- Drives a robot's last wrist axis: it sits on a servo motor's shaft and turns a larger wheel.
- Datum: the shoulder of the motor shaft, distances towards the shaft's end.
- Shaft: 24 mm, 60 long from the shoulder, key 8 wide standing 3 proud, M8 thread in its end for a screw and washer.
- Mating wheel: module 2.5, 80 teeth, 20° pressure angle, teeth from 16 to 34, axis 150 away.
- A second wheel on that same axis, 205 across, turns from 48 to 66 and must not be touched.
- Motor and pinion go in together through a 130 bore.
- Torque 60 N m at peak; about 2,900 rpm, both ways, in grease.
- 150 needed each year.

The 150 centre distance and the 80-tooth wheel leave 40 teeth at module 2.5, a 2 to 1 reduction. The tip diameter is 105, which passes the 130 bore.

At 60 N m the teeth carry 1,200 N. Over the 18 mm that mesh, that is about 70 MPa at the root, so wear and reversing decide the steel. I use 16MnCr5, turned, hobbed and case-hardened on the teeth, with the bore ground afterwards.

The toothed part is 20 wide, from 15 to 35, and overlaps the wheel by 1 on each side. It must end short of 48: its tips reach to 97.5 from the wheels' axis, and the second wheel's rim stands at 102.5. Past the teeth only a 40 mm hub goes on, which clears that rim by 27.

The hub fills the 60 mm between the shoulder and the shaft's end, where the washer holds it. The bore is 0.02 under the shaft, for a light press fit, with a keyway for the torque.

The part in build123d (millimetres):

```python
"""J6 pinion, for the last wrist axis. Z runs towards the shaft's end; the shaft's shoulder, the brief's datum, is at Z -55."""

import math
from typing import NamedTuple
from build123d import *

NEAR = -1
LEAD_IN = 0.8
TIGHT = 0.02  # on the diameter of a press fit
BACKLASH = 0.15
KEYS = {24: (8, 3), 35: (10, 3), 42: (12, 3), 110: (12, 3)}  # shaft: width of its key, and how far the key stands out


def side(way, out, x=0, z=0):
    return Plane((x, way * out, z), (1, 0, 0), (0, way, 0))


def polar(radius, angle):
    return radius * math.cos(math.radians(angle)), radius * math.sin(math.radians(angle))


def ring(count, circle, start=None):
    start = 180 / count if start is None else start
    return tuple(polar(circle / 2, start + 360 * k / count) for k in range(count))


def outline(*corners):
    """A face through corners (u, v) or (u, v, radius)."""
    area = sum(a[0] * b[1] - a[1] * b[0] for a, b in zip(corners, corners[1:] + corners[:1]))
    with BuildSketch() as sketch:
        Polygon(*[c[:2] for c in (corners if area > 0 else corners[::-1])], align=None)
        for u, v, radius in (c for c in corners if len(c) > 2):
            fillet(sketch.vertices().sort_by_distance((u, v, 0))[0], radius)
    return sketch.sketch.face()


def slab(face, start, end, on=Plane.XY):
    return Solid.extrude(on.offset(start) * face, on.z_dir * (end - start))


def cut(*bodies):
    add(list(bodies), mode=Mode.SUBTRACT)


def stepped(start, *steps, edge=LEAD_IN):
    """The (radius, height) line of a turned surface from its (diameter, end) steps. Edges are broken; a bore takes a negative edge."""
    line, z = [], start
    for k, (d, end) in enumerate(steps):
        proud = [j in (-1, len(steps)) or (d - steps[j][0]) * edge > 4 * edge * edge for j in (k - 1, k + 1)]
        line += [(d / 2 - edge, z), (d / 2, z + abs(edge))] if proud[0] and edge else [(d / 2, z)]
        line += [(d / 2, end - abs(edge)), (d / 2 - edge, end)] if proud[1] and edge else [(d / 2, end)]
        z = end
    return tuple(line)


def bore(start, *steps):
    return stepped(start, *steps, edge=-0.5)


class Round(NamedTuple):
    """The half section of a turned piece: its outer line and its bore, both rising along Z."""
    outer: tuple
    inner: tuple = ()

    def section(self):
        return Plane.XZ * outline(*self.outer, *(self.inner or ((0, self.outer[0][1]), (0, self.outer[-1][1])))[::-1])


def key_bar(shaft, start, end, room=0):
    """A parallel key on a shaft, toward +X; with room, its keyway in the hub."""
    width, proud = KEYS[shaft]
    return Solid.make_box(proud + room + 4, width, end - start, Plane((shaft / 2 - 4, -width / 2, start)))


class Servo(NamedTuple):
    square: float
    pilot: float
    circle: float
    screw: int
    shaft: float
    shaft_length: float
    rotor: float
    flange: float
    stack: float
    brake: float
    cap: float
    seal: float
    socket: float
    shaft_screw: int

    @property
    def spots(self):
        return ring(4, self.circle)

    @property
    def power_socket(self):
        return side(NEAR, self.square / 2 + 18, 0, (self.stack + self.brake) / 2 - 5)

    @property
    def encoder_socket(self):
        return side(NEAR, self.rotor / 2 + 18, 0, (self.brake + self.cap) / 2)


WRIST_SERVO = Servo(142, 130, 165, 10, 24, 70, 90, 14, 175, 222, 255, 132, 26, 8)
SHAFT_SHOULDER = 10


def half_tooth(module, teeth, radius, backlash=BACKLASH):
    """Half the angle that an involute tooth of 20 degrees spans at a radius."""
    pressure = math.radians(20)
    roll = math.acos(min(module * teeth / 2 * math.cos(pressure) / radius, 1))
    return (math.pi * module / 2 - backlash) / (module * teeth) + math.tan(pressure) - pressure - math.tan(roll) + roll


class Gear(NamedTuple):
    module: float
    teeth: int
    face: tuple
    bore: float
    hub: float
    ends: tuple

    @property
    def tip(self):
        return self.module * (self.teeth + 2)

    def blank(self, stock=0):
        steps = [(self.hub, self.face[0])] * (self.ends[0] < self.face[0]) + [(self.tip, self.face[1])] + [(self.hub, self.ends[1])] * (self.ends[1] > self.face[1])
        return Round(stepped(self.ends[0], *steps, edge=0.5), bore(self.ends[0], (self.bore - stock, self.ends[1])))


def tooth_gaps(gear):
    """The gaps of a spur gear; a tooth stands on +X."""
    root, tip = gear.module * (gear.teeth / 2 - 1.25), gear.tip / 2 + 0.6
    radii = [root + (tip - root) * k / 5 for k in range(6)]
    flank = [(r, 180 / gear.teeth - math.degrees(half_tooth(gear.module, gear.teeth, r))) for r in radii]
    left, right = [polar(r, a) for r, a in flank], [polar(r, -a) for r, a in flank]
    with BuildSketch() as gap:
        with BuildLine():
            Spline(*right)
            Line(right[-1], left[-1])
            Spline(*left[::-1])
            Line(left[0], right[0])
        make_face()
    cutter = slab(gap.sketch.face(), *gear.face)
    return [Rot(0, 0, (k + 0.5) * 360 / gear.teeth) * cutter for k in range(gear.teeth)]


CASE_BACK = -65
PINION_START = CASE_BACK + SHAFT_SHOULDER
PINIONS = {axis: Gear(2.5, 40, (x - 1, x + 19), WRIST_SERVO.shaft - TIGHT, 40, (PINION_START, max(x + 19, CASE_BACK + WRIST_SERVO.shaft_length))) for axis, x in (("J4", 25), ("J5", -7), ("J6", -39))}
gear = PINIONS["J6"]

with BuildPart() as wheel:
    revolve(gear.blank().section())
    cut(*tooth_gaps(gear))
    cut(key_bar(round(gear.bore), *gear.ends, 0.3))

result = wheel.part
```
